At a robot's elbow this piece is the fixed half of the end stop: a pin with a plastic sleeve, 32 mm across and 121 mm from the joint's axis, swings round with the neighbouring link and must run free over 313° but be caught within 2° beyond either end. It stands on the reducer's flange, 30 mm behind the joint face, where sixteen M8 screws on a 172 mm circle hold the reducer, with the piece's centre line midway between two of them; the pin reaches 13 mm behind the joint face, the reducer's body is 148 mm across, and there are 34 mm of room above the flange. The drive can push with 1,400 N m and turns the joint at up to 190° a second, with a load of 20 kg as far as 1.17 m from the axis, and 1,000 are needed a year.

The free angle sets the width. Flat stop faces 58 mm apart meet the sleeve at asin((29 + 16) / 121) = 21.8° from the centre line, which leaves 316° free. That is about 1.7° beyond each end of the working range.

The sleeve touches the face 112 mm out along the centre line, so it pushes with 1,400 / 0.112 = 12.5 kN. The nose reaches out to 134 mm, past the pin's centre, and is 30 mm thick, so it laps the pin by its full 13 mm. Where it leaves the foot, bending is only 12,500 × 19 / 16,820 = 14 MPa, so mild steel S235 is enough.

Holding it is harder. A curved foot lies under six of the reducer's own screws, made longer, which shares the load at about 1,400 / 0.086 / 6 = 2.7 kN each and needs no new threads. Their heads are sunk 10 mm. The foot's inner edge clears the reducer's body by 1 mm.

All this is for the drive's push alone. A run-in at full speed also brings the load's ½ × 20 × (1.17 × 3.32)² = 150 J, and the arm's own energy. Even if the sleeve gave the whole 6 mm of its wall, the load's share would add 25 kN on average, which makes 37.5 kN on the nose and 8 kN a screw. The nose bears that, at 42 MPa, but an M8 screw of class 12.9 holds only about 4 kN by friction, so the block slips in its holes until the screws' shanks bear. They shear at over 30 kN each, yet the peak of the blow isn't known: a run-in at full speed and load must be tried before the thousand are made, and screws and sleeve are changed after any such blow.

The outline is flame-cut from plate, then drilled and counterbored.

The model, in OpenSCAD:

```openscad
// Stop block of the elbow, axis A3. z = 0 is the joint face; the block stands on the flange at z = 30 and rises toward -z.

$fn = 96;
eps = 1;

// M8 screws
CLEARANCE = 9;
COUNTERBORE = 15;

// case of the reducer
pilot = 156;
pitch_circle = 172;
count = 16;
CASE_FLANGE = 30;

// stop block
wide = 58;
reach = 134;
thick = 30;
STOP_SCREWS = [-3:2];
STOP_SCREW_COUNT = 6;
STOP_SUNK = 10;  // depth of the counterbores
STOP_FOOT = 12;  // how far it stands beyond the screws
corner = 3;

half = 180 * STOP_SCREW_COUNT / count - 3;

function polar(radius, angle) = radius * [cos(angle), sin(angle)];

// Rounds the outer corners.
module round_outer(r) {
    offset(r = r) offset(delta = -r) children();
}

// Rounds the inner corners.
module round_inner(r) {
    offset(r = -r) offset(delta = r) children();
}

module stop_block_outline() {
    round_outer(corner) round_inner(corner)
        difference() {
            union() {
                intersection() {
                    circle(r = pitch_circle / 2 + STOP_FOOT, $fn = 360);
                    polygon(concat([[0, 0]], [for (k = [-2:2]) polar(reach, k * half / 2)]));
                }
                translate([0, -wide / 2]) square([reach, wide]);
            }
            circle(r = pilot / 2 - 3, $fn = 360);
        }
}

// Clearance holes, with their counterbores.
module stop_block_bolts() {
    for (k = STOP_SCREWS)
        rotate([0, 0, (k + 0.5) * 360 / count])
            translate([pitch_circle / 2, 0, CASE_FLANGE - thick]) {
                translate([0, 0, -eps]) cylinder(d = CLEARANCE, h = thick + 2 * eps);
                translate([0, 0, -eps]) cylinder(d = COUNTERBORE, h = STOP_SUNK + eps);
            }
}

difference() {
    translate([0, 0, CASE_FLANGE - thick])
        linear_extrude(height = thick) stop_block_outline();
    stop_block_bolts();
}
```
